This contact takes the current from the minus end of a battery of three AA cells in a toy, and passes it to a soldered lead. 20,000 a year.

Datum: axis of its one 2.2 mm screw, and the top of the boss under it. The cell lies toward +x.

- Cell axis 18.4 mm below the boss's top. The cell's flat end comes to x = -0.4 with the shortest cell, and to -1.7 with the longest.
- The contact reaches down through a window 9.6 mm wide, from x = -4.6 to -0.2. The battery bay ends at x = -4.7.
- The boss is round, 4.8 mm across at its top and 5 mm across 8.8 mm further down, where the window begins.
- Force on the cell: 2.5 to 7 N over all cell lengths.
- Current: 0.5 A running, 1.2 A at most.
- Children change the cells often and not gently.
- The lead is soldered above the bay, on the cell's side of the screw.

The force must stay useful over 1.3 mm of cell length, so the contact needs a soft, long spring. I stamp it from 0.4 mm phosphor bronze, which conducts, springs and solders; nickel plating keeps the face clean.

A flat foot with a 2.5 mm hole goes under the screw. From it a leaf 9 mm wide bends down and runs 17 mm to the cell's middle, at about 1.9 N/mm. It is set 2.8 mm further than it sits in the bay, which gives about 3 N on the shortest cell and 5.5 N on the longest. At the bend that is 5.5 x 18 / 0.24 = 410 MPa, so the strip must be of spring temper. The bay's end is close behind and stops the leaf before rough hands can overbend it.

But a fully round boss is in the leaf's way. Left free, the leaf would reach 0.8 mm into it just above the window. Stopped there, its crest comes no further than about x = -0.6, and the shortest cell, at -0.4, gets no contact. So I ask the designer of the toy's lower body for a flat on this boss toward the leaf, 1.9 mm from the screw's axis, from 5 mm below its top down to the window; the core that forms the window can form it too. The contact is drawn for a boss with this flat. The 5 mm screw ends above it. The shortest cell holds the crest 1.5 mm behind its free place, and the leaf just above the window a third of that, 2.2 mm off the screw's axis instead of 1.7, so there it clears the flat by 0.3 mm. With no cell in the bay, the leaf rests on the flat.

A knee turns the last 4.5 mm away from the cell, so the end slides in over a smooth crest. A 3 mm wide tag with a 1.2 mm hole takes the lead.

CAD program (FreeCAD, mm):

```python
"""Terminal contact, drawn as it sits on a cell.

It is formed with the first bend closed about 9 degrees more, so that the free crest stands 2.8 mm further toward +x.
"""

import math

import FreeCAD as App
import Part
from FreeCAD import Vector

SMALL_CLEAR = 2.5
BAY_L = 54.2
CONTACT_T = 0.4
CONTACT_R = 0.8
CONTACT_X = 22.3
CONTACT_TAG = 8.0
MINUS_W = 9.0
MINUS_BENDS = (98.5, 35.0)
MINUS_LEG = 17.0
MINUS_TAIL = 4.5
PLUS_X = BAY_L / 2 - 0.2 - CONTACT_T


def contact_foot():
    """From the screw to where the legs' first bend begins."""
    return PLUS_X - CONTACT_X - CONTACT_R


def contact_outline():
    foot, low, high = contact_foot(), -MINUS_W / 2, MINUS_W / 2
    return [(-foot, low), (3, low), (3, -1.5), (CONTACT_TAG, -1.5), (CONTACT_TAG, 1.5), (3, 1.5), (3, high), (-foot, high)]


def polar(radius, angle):
    """A vector in the XZ plane, its angle in degrees from +x toward +z."""
    a = math.radians(angle)
    return Vector(radius * math.cos(a), 0, radius * math.sin(a))


def arc(centre, radius, start, end):
    return Part.Arc(
        centre + polar(radius, start),
        centre + polar(radius, (start + end) / 2),
        centre + polar(radius, end),
    ).toShape()


def line(a, b):
    return Part.LineSegment(a, b).toShape()


mid, foot = CONTACT_R + CONTACT_T / 2, contact_foot()
inner, outer = CONTACT_R, CONTACT_R + CONTACT_T

# Flat foot with its screw hole and solder tag
points = [Vector(x, y, 0) for x, y in contact_outline()]
plate = Part.Face(Part.makePolygon(points + points[:1])).extrude(Vector(0, 0, CONTACT_T))
plate = plate.cut(Part.makeCylinder(SMALL_CLEAR / 2, CONTACT_T + 2, Vector(0, 0, -1)))
plate = plate.cut(Part.makeCylinder(0.6, CONTACT_T + 2, Vector(CONTACT_TAG - 1.5, 0, -1)))

# Side profile of the leg: first bend, leg, knee and tail
bend_end = 90 + MINUS_BENDS[0]
knee_start = bend_end - 180
knee_end = knee_start - MINUS_BENDS[1]
bend = Vector(-foot, -MINUS_W / 2, -CONTACT_R)
knee = bend + polar(2 * mid, bend_end) + polar(MINUS_LEG, bend_end + 90)
tail = polar(MINUS_TAIL, knee_end - 90)

profile = Part.Wire([
    arc(bend, outer, 90, bend_end),
    line(bend + polar(outer, bend_end), knee + polar(inner, knee_start)),
    arc(knee, inner, knee_start, knee_end),
    line(knee + polar(inner, knee_end), knee + polar(inner, knee_end) + tail),
    line(knee + polar(inner, knee_end) + tail, knee + polar(outer, knee_end) + tail),
    line(knee + polar(outer, knee_end) + tail, knee + polar(outer, knee_end)),
    arc(knee, outer, knee_end, knee_start),
    line(knee + polar(outer, knee_start), bend + polar(inner, bend_end)),
    arc(bend, inner, bend_end, 90),
    line(bend + polar(inner, 90), bend + polar(outer, 90)),
])
strip = Part.Face(profile).extrude(Vector(0, MINUS_W, 0))

result = plate.fuse(strip).removeSplitter()
Part.show(result)
```
